- Job: carries a worm and its wheel at right angles, holds 0.6 litre of oil, and stands on four M8 bolts, 114 (x) by 105 mm (y).
- Datum: foot plane, under the wheel's centre. x runs along the worm to the motor, y to the back.
- Wheel axis: z 71. The wheel, 86.4 mm across, enters from the front. Back bearing cup: 52 mm outside, its back at y 46 on a 0.5 mm shim.
- Front cover: joint at y -45, spigot 89.93 mm, four M6 on 106 mm.
- Worm axis: z 121.8. Bearing 52 x 15 mm from x -71.8, stopped inward by a 2 mm circlip.
- Worm cap at x -75 and motor flange at x 69: spigots 51.93 mm, four M6 on 66 mm each.
- Worm thrust: 2,100 N either way when starting.
- Four 1/4 in pipe ports: vent, fill, level, drain.
- 3,000 a year.

The two bearing axes must stay square and 50.8 mm apart under 2,100 N of thrust, so this is a stiff closed box in cast iron. It is sand cast round one core, then milled and bored. Most walls are 7 mm.

The front opening is bored 90 mm, which passes the wheel. The back cup's seat is reached through it and stays blind, in a boss with 6.5 mm of iron behind the relief.

Worm cap and flange share one 52 mm bore from end to end, so bearing and flange are in line. The inside narrows from 122 to 100 mm at worm height. That leaves 25 mm of bore at the cap end for spigot, bearing and circlip groove. The M6 holes there end 15 mm deep, before the groove at 18.

Small bosses inside close the ends of the cover's screw holes against oil. The 13.5 mm thick feet run into the walls with large radii. Four ears on top repeat the foot holes.

CAD program (FreeCAD, mm):

```python
"""Housing."""

import math
import FreeCAD as App
import Part
from FreeCAD import Vector

DRAFT = 2
SLOPE = math.tan(math.radians(DRAFT))
SNUG = 0.012
LEAD_IN = 1
BLIND_LEAD_IN = 1.5
UNC, PIPE = 9.525, 13.157  # 3/8-16 and R1/4
PITCH = {2.5: 0.45, 3: 0.5, 4: 0.7, 6: 1, UNC: 1.588, PIPE: 1.337}
TAP_DRILL = {2.5: 2.05, 3: 2.5, 4: 3.3, 6: 5, UNC: 8, PIPE: 11.8}
CENTRES = 50.8
AXIS_Z, HEIGHT, HALF_X, HALF_Y, WALL = 71, 174, 68, 38, 7
WORM_Z = AXIS_Z + CENTRES
BAND_X, BAND_Y = 22, 39  # flat band that carries the plugs
EAR_X, EAR_Y, EAR_T, EAR_R = 44, 63.5, 13.5, 9
FOOT_PITCH, FOOT_HOLE = (114, 105), 9
COVER_FACE, COVER_BOSS, COVER_BORE, COVER_PCD = 45, 123, 90, 106
BACK_BOSS_D, BACK_BOSS_Y, CUP_Y, CUP_RELIEF = 68, 55, 46, (45, 2)
CAP_FACE, FLANGE_FACE, END_D, END_BORE, END_PCD = -75, 69, 84, 52, 66
CASE_TAP, SCREW_BOSS = 12, (7.5, 6.5, 5)  # bosses keep the cover's screws out of the oil
CHAMBER_X = 50  # the worm's room
VENT_AT, FILL_Z = (42, -5), 155
LEVEL_Z, DRAIN_Z = 115, 19
GASKET_SET = 0.42
WORM_PLAY = 0.1
CAP_SPIGOT = 3.5
B6304 = (20, 52, 15, 30.2)
B30205 = (25, 52, 16.25)
CUP_BORE, THRUST_X = B30205[1] - SNUG, CAP_FACE - GASKET_SET + CAP_SPIGOT + WORM_PLAY
CLIP_X = THRUST_X + B6304[2]
BORE_CLIP = (55, 2.15, 2)
SHIMS = (45, 51, 0.5)  # a gauged pack behind each cup: the back one centres the wheel, the front one sets the end play
X, Y, Z = Vector(1, 0, 0), Vector(0, 1, 0), Vector(0, 0, 1)


def polar(r, angle):
    return r * math.cos(math.radians(angle)), r * math.sin(math.radians(angle))


def bolt_circle(d, count=4, start=45):
    return [polar(d / 2, start + 360 * k / count) for k in range(count)]


def outline(corners, x_dir=X, y_dir=Y, origin=Vector(0, 0, 0)):
    """A polygon; a third number rounds that corner."""
    points = [origin + x_dir * c[0] + y_dir * c[1] for c in corners]
    bends = []
    for k, corner in enumerate(corners):
        p = points[k]
        if len(corner) == 2:
            bends.append([p])
            continue
        r = corner[2]
        before = (points[k - 1] - p).normalize()
        after = (points[(k + 1) % len(points)] - p).normalize()
        half = before.getAngle(after) / 2
        reach = r / math.tan(half)
        middle = p + (before + after).normalize() * (r / math.sin(half) - r)
        bends.append([p + before * reach, middle, p + after * reach])
    edges = []
    for k, bend in enumerate(bends):
        edges.append(Part.LineSegment(bends[k - 1][-1], bend[0]).toShape())
        if len(bend) == 3:
            edges.append(Part.Arc(*bend).toShape())
    return Part.Face(Part.Wire(edges))


def both_sides(*corners):
    """The right half's corners, then the left half's."""
    return list(corners) + [(-c[0], *c[1:]) for c in reversed(corners)]


def all_round(*corners):
    """The corners of all four quarters; the first one lies on the x axis."""
    half = both_sides(*corners)[:-1]
    return half + [(-c[0], -c[1], *c[2:]) for c in half]


def drill(places, d, depth):
    return [Part.makeCylinder(d / 2, depth, Vector(0, 0, -depth)).transformed(p.toMatrix()) for p in places]


def tap(places, d, depth):
    """Blind threads, drilled three pitches deeper."""
    return drill(places, d, depth) + drill(places, TAP_DRILL[d], depth + 3 * PITCH[d])


def on(seat, points):
    return [seat * App.Placement(Vector(*p), App.Rotation()) for p in points]


def lead_in(places, d, size=LEAD_IN):
    return [Part.makeCone(d / 2, d / 2 + size, size, Vector(0, 0, -size)).transformed(p.toMatrix()) for p in places]


def level(z):
    return App.Placement(Vector(0, 0, z), App.Rotation())


def facing(origin, normal):
    return App.Placement(origin, App.Rotation(Z, normal))


COVER_SEAT = facing(Vector(0, -COVER_FACE, AXIS_Z), Vector(0, -1, 0))
CAP_SEAT = facing(Vector(CAP_FACE, 0, WORM_Z), Vector(-1, 0, 0))
FLANGE_SEAT = facing(Vector(FLANGE_FACE, 0, WORM_Z), Vector(1, 0, 0))
PLUG_SEATS = [facing(Vector(0, s * BAND_Y, z), Vector(0, s, 0)) for s, z in ((-1, FILL_Z), (1, LEVEL_Z), (1, DRAIN_Z))]


def housing_outside():
    """The box with its eight ears and four bosses."""
    root = EAR_T + (EAR_Y - HALF_Y) * SLOPE
    side = outline(both_sides((EAR_Y + 5, 0), (EAR_Y + 5, EAR_T), (HALF_Y - WALL, root, 14),
                              (HALF_Y - WALL, HEIGHT - root, 20), (EAR_Y + 5, HEIGHT - EAR_T), (EAR_Y + 5, HEIGHT)),
                   Y, Z, Vector(-HALF_X - 5, 0, 0))
    plan = outline(all_round((HALF_X, 0), (HALF_X - 1.2, EAR_Y, EAR_R), (EAR_X, EAR_Y, EAR_R), (BAND_X, BAND_Y)),
                   origin=Vector(0, 0, -HEIGHT / 2))
    ears = side.extrude(Vector(2 * (HALF_X + 5), 0, 0)).common(plan.extrude(Vector(0, 0, 2 * HEIGHT)))
    box = outline(all_round((HALF_X + 0.5, 0), (HALF_X - 0.3, HALF_Y, WALL), (BAND_X + 2, HALF_Y),
                            (BAND_X, BAND_Y))).extrude(Vector(0, 0, HEIGHT))
    cover_boss = Part.makeCone(COVER_BOSS / 2 + 0.3, COVER_BOSS / 2, WALL,
                               Vector(0, WALL - COVER_FACE, AXIS_Z), Vector(0, -1, 0))
    back_boss = outline([(0, 0), (BACK_BOSS_D / 2 + 3, 0), (BACK_BOSS_D / 2, BACK_BOSS_Y, 4), (0, BACK_BOSS_Y)],
                        origin=Vector(0, 0, AXIS_Z)).revolve(Vector(0, 0, AXIS_Z), Y, 360)
    # the worm's bosses swell out of the side walls
    worm_bosses = outline([(CAP_FACE, 0), (FLANGE_FACE, 0), (FLANGE_FACE, END_D / 2),
                           (HALF_X - WALL, END_D / 2, 30), (BAND_X, HALF_Y - 2), (-BAND_X, HALF_Y - 2),
                           (WALL - HALF_X, END_D / 2, 30), (CAP_FACE, END_D / 2)],
                          origin=Vector(0, 0, WORM_Z)).revolve(Vector(0, 0, WORM_Z), X, 360)
    body = ears
    for piece in (box, cover_boss, back_boss, worm_bosses):
        body = body.fuse(piece).removeSplitter()
    return body


def housing_room():
    """The sump round the wheel and the narrower chamber of the worm."""
    wide, floor, roof = HALF_X - WALL, WALL + 2, HEIGHT - WALL
    depth = HALF_Y - WALL
    room = outline(both_sides((wide, floor, 12), (wide, AXIS_Z, 10), (CHAMBER_X, AXIS_Z + 12, 10), (CHAMBER_X, roof, 5)),
                   X, Z, Vector(0, -depth, 0)).extrude(Vector(0, 2 * depth, 0))
    room = room.makeFillet(3, [e for e in room.Edges if abs(abs(e.CenterOfMass.y) - depth) < 0.001])
    for place in on(COVER_SEAT, [(x, y, depth - COVER_FACE) for x, y in bolt_circle(COVER_PCD)]):
        boss = Part.makeCone(*SCREW_BOSS, Vector(0, 0, 0), Vector(0, 0, -1))
        room = room.cut(boss.transformed(place.toMatrix()))
    return room


CUP_MOUTH, CUP_FLOOR = COVER_FACE + HALF_Y - WALL, COVER_FACE + CUP_Y + SHIMS[2]

cuts = [housing_room()]
cuts += drill([COVER_SEAT], COVER_BORE, COVER_FACE)
cuts += drill([COVER_SEAT], CUP_BORE, CUP_FLOOR)
cuts += drill([COVER_SEAT], CUP_RELIEF[0], CUP_FLOOR + CUP_RELIEF[1])
cuts += lead_in(on(COVER_SEAT, [(0, 0, -CUP_MOUTH)]), CUP_BORE, BLIND_LEAD_IN)
cuts += drill([CAP_SEAT], END_BORE, FLANGE_FACE - CAP_FACE)
cuts += lead_in([CAP_SEAT], END_BORE)
cuts += drill(on(FLANGE_SEAT, [(0, 0, CLIP_X + BORE_CLIP[2] - FLANGE_FACE)]), *BORE_CLIP[:2])
for seat, circle in ((COVER_SEAT, COVER_PCD), (CAP_SEAT, END_PCD), (FLANGE_SEAT, END_PCD)):
    cuts += tap(on(seat, bolt_circle(circle)), 6, CASE_TAP)
cuts += drill(PLUG_SEATS + on(level(HEIGHT), [VENT_AT]), PIPE, 2 * WALL)
feet = [(i * FOOT_PITCH[0] / 2, j * FOOT_PITCH[1] / 2) for i in (-1, 1) for j in (-1, 1)]
for z in (2 * EAR_T, HEIGHT):
    cuts += drill(on(level(z), feet), FOOT_HOLE, 2 * EAR_T)

housing = housing_outside()
for tool in cuts:
    housing = housing.cut(tool)

result = housing.removeSplitter()
Part.show(result)
```
